- Closes an opening in the rear wall of a wafer-handling enclosure and lets staff look in.
- Datum: the wall's outer face, x = 0, outward negative; y and z from the opening's lower left corner, as seen from inside. The opening is 150 wide and 505 high.
- The wall is 3 mm painted steel and ends 58 mm to the left of the opening. The cover is joined to it for good.
- A clear pane, 130 x 501 x 3, is bonded to the cover's inside afterwards. It has to be brought in through the opening.
- Filtered air at slight overpressure; the outside is wiped down.
- 60 a year.

The pane's place reaches 35 mm past the opening's left edge and 3 below its foot, so there has to be room behind the wall line to move it sideways into place. A flat plate wouldn't give that. The cover is therefore a pan that stands 30 mm off the wall.

It is 215 wide and 545 high: 20 mm of overlap above, below and on the right, and 45 on the left, which still leaves 13 to the wall's end. DC01 sheet, 1.9 mm, is laser cut and folded on all four sides at a 1 mm radius. It welds to the steel wall and takes the same paint. Flanges that stopped 3.9 mm short of the four corners, clear of each other's folds, would leave these open by 2.8 mm, where filtered air would get out and cleaning liquid could get in. So above the folds the flanges run on until they stand 0.5 mm apart, and the corners are welded shut with filler rod over a copper bar, and ground flush, before the cover goes on the wall.

Two windows, 104 wide and 271 and 167 high, share the one pane, which laps their outer edges by 13 mm for the bond. The 37 mm bar between them stiffens the face. Their corners are rounded to 6 mm. The wall hides the left 22 mm of each, which leaves 82 to look through. A column of four 5 mm rivet holes runs beside them.

The model, in OpenSCAD:

```openscad
// Buffer cover. The origin is on the floor under the enclosure's middle;
// the brief's datum lies at [-380, -1340, 1035].

$fn = 96;
eps = 0.01;

SHEET = 1.9;  // covers and cabinets
BEND = 1;  // their inside radius in mild steel
FE_X = [-380, 380];
BUFFER_RIVETS = [for (k = [0:3]) [-1200, 1035 + 155 * k]];
BUFFER_Y = [-1385, -1170];
BUFFER_Z = [1015, 1560];
BUFFER_DEPTH = 30;
BUFFER_WINDOWS = [[1045, 1316], [1353, 1520]];
BUFFER_WINDOW_Y = [-1362, -1258];

outside = FE_X[0] - BUFFER_DEPTH;

module rect(us, vs, r) {
    translate([us[0], vs[0]])
        offset(r) offset(delta = -r)
            square([us[1] - us[0], vs[1] - vs[0]]);
}

// A rectangle with its two lower corners rounded.
module trough(width, depth, r) {
    hull() {
        for (u = [r, width - r])
            translate([u, r]) circle(r);
        translate([0, depth / 2]) square([width, depth / 2]);
    }
}

// A block with its four lower edges rounded.
module tray(width, height, depth, r) {
    intersection() {
        translate([0, height + eps, 0])
            rotate([90, 0, 0])
                linear_extrude(height + 2 * eps) trough(width, depth, r);
        translate([-eps, 0, 0])
            rotate([90, 0, 90])
                linear_extrude(width + 2 * eps) trough(height, depth, r);
    }
}

// A folded sheet on z = 0, with a flange up along each side.
// Its corners are drawn as they are once welded shut and ground flush.
module pan(us, vs, depth, t = SHEET, r = BEND) {
    width = us[1] - us[0];
    height = vs[1] - vs[0];
    translate([us[0], vs[0], 0])
        difference() {
            tray(width, height, depth, r + t);
            translate([t, t, t])
                tray(width - 2 * t, height - 2 * t, depth - t + eps, r);
        }
}

// The rivets themselves aren't drawn.
module rivet_holes(spots) {
    for (spot = spots)
        translate(spot) circle(d = 5);
}

// Drawn in (y, z), with the depth along x.
translate([outside, 0, 0])
    rotate([90, 0, 90])
        difference() {
            pan(BUFFER_Y, BUFFER_Z, BUFFER_DEPTH);
            translate([0, 0, -eps])
                linear_extrude(SHEET + 2 * eps) {
                    for (span = BUFFER_WINDOWS)
                        rect(BUFFER_WINDOW_Y, span, 6);
                    rivet_holes(BUFFER_RIVETS);
                }
        }
```
